Please design the main body of a tailless model aircraft's left outer wing. There is no tail to trim it, and the tip must not stall first.

Positions are out and aft from the leading edge at the inner joint. The joint's section has 308 mm chord; the tip is 567 mm out. Carbon tubes of 10 mm enter 86 mm deep at 58 mm aft and 286 mm deep at 192 mm aft, with their axes 5 mm above the joint's chord line. Two carbon strips, 472 x 3 x 1 mm, stand on edge in the upper and lower skins from (23, 223) to (490, 292). An elevon hangs on the line from (40, 251) to (444, 325), by a PET web of 400 x 24 x 0.125 mm glued into the underside.

The servo, 29 x 13 x 30 mm, has its output 176 mm out and 168 mm aft; its 27 mm arm swings fore and aft above the wing. Its lead comes in through the inner joint, 171 mm aft. A separate cover closes the underside to 507 mm out. Lift reaches 24 N, centred 240 mm out. The foam on hand weighs 150 g/l. We build 2000 aircraft a year.

Sweep and twist do the tail's work. The leading edge runs back to 370 mm aft at the tip, and the section turns nose down by about 7 degrees at the elevon's outer end. The tips then lift less, which trims the nose up and lets the root stall first.

The body is bead foam, steamed in a two-part mould and cored from below to a 4 mm upper skin. Ribs of 4 mm stand at the inner joint, at both tube ends (84 and 284 mm out), where the tubes hand over their load, and at 362 and 442 mm. Webs of 6 mm bed the tubes. Beyond the cover the thin tip stays solid.

The servo drops into a fitted pocket with a slot for its ears. Its arm comes up through a slot of 11 x 29 mm. Grooves 1.1 mm wide take the strips, which carry the bending past the end of the tubes.

The part in build123d (millimetres):

```python
"""Left wing. x runs out from the aircraft's centre line, so the inner joint lies at x = 408; y runs aft from the joint's leading edge, and z up from its chord line."""

import functools
import math
from bisect import bisect
from build123d import *

ROOT_X, CRANK_X, TIP_X = 208, 408, 975
ROOT_CHORD, TIP_Y, TIP_Z = 308, 383, 20.5
THICKNESS, CAMBER, REFLEX_AT = 0.113, 1.48, 0.88  # reflexed aerofoil
EDGE = 2.6  # blunt trailing edges, so that the beads fill them
INNER_PLAN = [(30, -52, 282), (110, -32, 293), (150, -19, 299), (180, -10, 304), (ROOT_X, 0, ROOT_CHORD), (235, 5, 310), (260, 5, 311),
              (300, 0, 310), (340, -6, 308), (370, -7, 306), (CRANK_X, 0, ROOT_CHORD)]  # x, leading edge, trailing edge
OUTER_PLAN = [(CRANK_X, 0, 0), (440, 10, 0.3), (480, 25, 0.7), (540, 49, 1.4), (600, 74, 2.1), (720, 128, 3.9), (850, 190, 6.8), (900, 221, 8.1),
              (930, 249, 9), (950, 275, 9.6), (965, 307, 10.2), (972, 338, 10.5), (TIP_X, 370, 10.6)]  # x, leading edge, washout
WING_STATIONS = [*range(CRANK_X, 860, 32), 882, 904, 922, 937, 949, 958, 965, 970, 973, TIP_X]
GAP = 0.1  # glue line round a seated piece
TUBE_D = 10
TUBE_Z = 5
FRONT_TUBE_Y = 58
REAR_TUBE_Y = 192
FRONT_TUBE = 286
REAR_TUBE = 486
LEAD_Y, LEAD_W, LEAD_H = 171, 14, 8  # cable way along the span
SKIN = 4
RIB = 4
SPAR_WEB = 6
CELL_R = 3
WING_RIBS = (410, 492, 692, 770, 850)
COVER_LEDGE = 3
WING_COVER = [(CRANK_X - 5, 6), (440, 18), (600, 81), (720, 135), (850, 196), (915, 243), (915, 290), (CRANK_X - 5, 214)]
STRIP, STRIP_ENDS = (472, 1, 3), ((431, 223.5), (898, 292.5))
ELEVON_X = (448, 852)
HINGE_Y = (251, 325)
ELEVON_SLOT = 2
WEB_L = 400
WEB_W = 24
WEB_T = 0.125
WEB_FREE = 3
WEB_SUNK = 1
SERVO_X = 584
SERVO_Y = 168
ARM_SLOT = (582, 593, 152, 181)
WING_SERVO = (29, 13, 30)
WING_NOSE = 7
WING_EARS = (-27.5, 12.5)
WING_EAR_Z = (-10, -7.6)
CUT = Mode.SUBTRACT
KEEP = Mode.INTERSECT
TUBE_YS = (FRONT_TUBE_Y, REAR_TUBE_Y)


def plan(z):
    return Plane.XY.offset(z)


def side(x):
    return Plane.YZ.offset(x)


def shape(plane, points, r=0):
    points = list(points)
    area = sum(a[0] * b[1] - a[1] * b[0] for a, b in zip(points, points[1:] + points[:1]))
    face = Face(Wire.make_polygon([(*p, 0) for p in points[::1 if area > 0 else -1]]))
    return plane * (face.fillet_2d(r, face.vertices()) if r else face)


def rect(plane, u0, u1, v0, v1, r=0):
    return shape(plane, [(u0, v0), (u1, v0), (u1, v1), (u0, v1)], r)


def pad(plane, u, v, w, h, r=0):
    return rect(plane, u - w / 2, u + w / 2, v - h / 2, v + h / 2, r)


def between(rows, at):
    """A row between the given ones, on curves that don't overshoot them."""
    xs = [r[0] for r in rows]
    k = min(max(bisect(xs, at) - 1, 0), len(rows) - 2)

    def rate(i, j):
        return (rows[i + 1][j] - rows[i][j]) / (xs[i + 1] - xs[i])

    def slope(i, j):
        if i in (0, len(rows) - 1):
            return rate(min(i, len(rows) - 2), j)
        p, q, a, b = rate(i - 1, j), rate(i, j), xs[i] - xs[i - 1], xs[i + 1] - xs[i]
        return 3 * (a + b) / ((2 * b + a) / p + (b + 2 * a) / q) if p * q > 0 else 0

    h = xs[k + 1] - xs[k]
    t = (at - xs[k]) / h
    return [(1 + 2 * t) * (1 - t) ** 2 * rows[k][j] + t * (1 - t) ** 2 * h * slope(k, j) + t * t * (3 - 2 * t) * rows[k + 1][j]
            + t * t * (t - 1) * h * slope(k + 1, j) for j in range(1, len(rows[0]))]


def steps(a, b, count):
    return [a + (b - a) * k / count for k in range(count + 1)]


def half_thickness(u):
    return 1.4845 * math.sqrt(u) - 0.63 * u - 1.758 * u ** 2 + 1.4215 * u ** 3 - 0.518 * u ** 4


def foil(point):
    """An aerofoil through point(p): p runs from -1 at the lower trailing edge round the nose to 1 at the upper."""
    points = [point(p) for p in steps(-1, 1, 24)]
    return Wire([Edge.make_spline(points, parameters=steps(-1, 1, 24)), Edge.make_line(points[-1], points[0])])


def chord(x):
    """Leading edge, trailing edge, the trailing edge's height and the chord's slope."""
    if x <= CRANK_X:
        return (*between(INNER_PLAN, x), 0, 0)
    out, (lead, washout) = (x - CRANK_X) / (TIP_X - CRANK_X), between(OUTER_PLAN, x)
    return lead, ROOT_CHORD + (TIP_Y - ROOT_CHORD) * out, TIP_Z * out, math.tan(math.radians(washout))


def chord_z(x, y):
    lead, trail, z, slope = chord(x)
    return z - slope * (trail - y)


def wing_point(x, p):
    lead, trail = chord(x)[:2]
    u, thick = p * p, math.hypot(THICKNESS * (trail - lead), 3)
    y = lead + u * (trail - lead)
    return Vector(x, y, chord_z(x, y) + thick * CAMBER * u * (1 - u) * (REFLEX_AT - u) + math.copysign(thick * half_thickness(u) + EDGE / 2 * u, p))


def skin_z(x, y, way):
    """The wing's upper (1) or lower (-1) surface."""
    lead, trail = chord(x)[:2]
    return wing_point(x, way * math.sqrt((y - lead) / (trail - lead))).Z


@functools.cache
def wing_skin():
    return Solid.make_loft([foil(lambda p: wing_point(x, p)) for x in WING_STATIONS])


@functools.cache
def under_skin(x0, x1, way, rise):
    """All that lies under the wing's upper (1) or lower (-1) surface, raised by so much."""
    def section(x):
        top = [wing_point(x, way * p) + Vector(0, 0, rise) for p in steps(0.07, 0.98, 10)]
        a, b = (Vector(x, p.Y, -40) for p in (top[0], top[-1]))
        return Wire([Edge.make_spline(top, parameters=list(range(11))), *Wire.make_polygon([top[-1], b, a, top[0]], close=False).edges()])

    return Solid.make_loft([section(x) for x in steps(x0, x1, 24)])


@functools.cache
def wing_ways():
    """Tube grooves, cable way, and the servo's pocket with a slot for its ears"""
    (length, width, height), case = WING_SERVO, SERVO_Y + WING_NOSE
    with BuildPart() as ways:
        for y, tube in zip(TUBE_YS, (FRONT_TUBE, REAR_TUBE)):
            extrude(rect(side(ROOT_X - 5), y - (TUBE_D + GAP) / 2, y + (TUBE_D + GAP) / 2, -20, TUBE_Z + (TUBE_D + GAP) / 2, r=TUBE_D / 2 - GAP), tube + 5.5)
        extrude(rect(side(ROOT_X - 5), LEAD_Y - LEAD_W / 2, LEAD_Y + LEAD_W / 2, -20, TUBE_Z + LEAD_H / 2), SERVO_X - height - ROOT_X + 5)
        extrude(rect(plan(-20), SERVO_X - height - GAP, SERVO_X, case - length - GAP, case + GAP), 20 + width + GAP)
        extrude(rect(plan(-20), SERVO_X + WING_EAR_Z[0] - 0.3, SERVO_X + WING_EAR_Z[1] + 0.3, SERVO_Y + WING_EARS[0] - 0.5, SERVO_Y + WING_EARS[1] + 0.5), 20 + width + GAP)
    return ways.part


def cover_face(points, play=0):
    face = shape(plan(-30), points)
    return Face(face.outer_wire().offset_2d(-play, kind=Kind.INTERSECTION)) if play else face


def under_cover(points, way, rise, play=0):
    """Within a cover's outline, all under the upper (1) or lower (-1) skin, raised by so much."""
    with BuildPart() as room:
        extrude(cover_face(points, play), 70, dir=(0, 0, 1))
        add(under_skin(points[0][0] - 2, max(x for x, _ in points) + 2, way, rise), mode=KEEP)
    return room.part


def spar_webs(z):
    """The webs that bed both wing tubes, in plan."""
    return [rect(plan(z), ROOT_X - 9, ROOT_X + tube, y - SPAR_WEB / 2, y + SPAR_WEB / 2) for y, tube in zip(TUBE_YS, (FRONT_TUBE, REAR_TUBE))]


def wing_cells(points, ribs):
    """Cored from below, inside a cover's ledge, between the ribs, the tubes' webs and the walls of the servo's pocket."""
    with BuildPart() as cells:
        add(under_cover(points, 1, -SKIN, COVER_LEDGE))
        for x in ribs:
            extrude(rect(plan(-35), x - RIB / 2, x + RIB / 2, -20, TIP_Y), 80, mode=CUT)
        extrude(spar_webs(-35), 80, mode=CUT)
        extrude(rect(plan(-35), SERVO_X - WING_SERVO[2] - RIB, ARM_SLOT[1] + RIB, SERVO_Y + WING_EARS[0] - RIB, REAR_TUBE_Y, r=CELL_R), 80, mode=CUT)
    return cells.part


HINGE_ENDS = [Vector(x, y, skin_z(x, y, -1) + WEB_SUNK) for x, y in zip(ELEVON_X, HINGE_Y)]
HINGE_WAY, HINGE_L = (HINGE_ENDS[1] - HINGE_ENDS[0]).normalized(), (HINGE_ENDS[1] - HINGE_ENDS[0]).length
HINGE = Location(Plane((HINGE_ENDS[0] + HINGE_ENDS[1]) / 2, x_dir=HINGE_WAY, z_dir=HINGE_WAY.cross(Vector(0, 1, 0.11))))
STRIP_MID = (Vector(*STRIP_ENDS[0]) + Vector(*STRIP_ENDS[1])) / 2
STRIP_SWEEP = math.degrees(math.atan2(STRIP_ENDS[1][1] - STRIP_ENDS[0][1], STRIP_ENDS[1][0] - STRIP_ENDS[0][0]))
STRIP_PLACE = Location(STRIP_MID, (0, 0, STRIP_SWEEP))


def strip_face(way, outside=0, longer=0):
    """A spar strip from the side, bowed flush with the upper or lower skin."""
    line = [(u, skin_z(*tuple((STRIP_PLACE * Pos(u, 0)).position)[:2], way)) for u in steps(-STRIP[0] / 2 - longer, STRIP[0] / 2 + longer, 8)]
    a, b = ([(u, 0, z + way * off) for u, z in line] for off in (-STRIP[2], outside))
    return Face(Wire([Edge.make_spline(a), Edge.make_line(a[-1], b[-1]), Edge.make_spline(b[::-1]), Edge.make_line(b[0], a[0])]))


def web_recess():
    return Plane(HINGE) * pad(plan(WEB_T / 2), 0, 0, WEB_L + 1, WEB_W + 2 * GAP)


@functools.cache
def elevon_room():
    with BuildPart() as room:
        extrude(rect(plan(-20), ELEVON_X[0] - ELEVON_SLOT / 2, ELEVON_X[1] + ELEVON_SLOT / 2, HINGE_Y[0] - 10, TIP_Y + 10), 60)
        extrude(Plane(HINGE) * rect(plan(0), -HINGE_L, HINGE_L, -WEB_FREE / 2, -200), 80, both=True, mode=CUT)
    return room.part


seat, cells = under_cover(WING_COVER, -1, SKIN), wing_cells(WING_COVER, WING_RIBS)
with BuildPart() as part:
    add(wing_skin())
    add(elevon_room(), mode=CUT)
    extrude(web_recess(), -5, mode=CUT)
    for room in (seat, cells, wing_ways()):
        add(room, mode=CUT)
    extrude(rect(plan(-20), *ARM_SLOT), 60, mode=CUT)
    for way in (1, -1):
        extrude(STRIP_PLACE * strip_face(way, 2, 0.5), (STRIP[1] + GAP) / 2, both=True, mode=CUT)

result = part.part
```
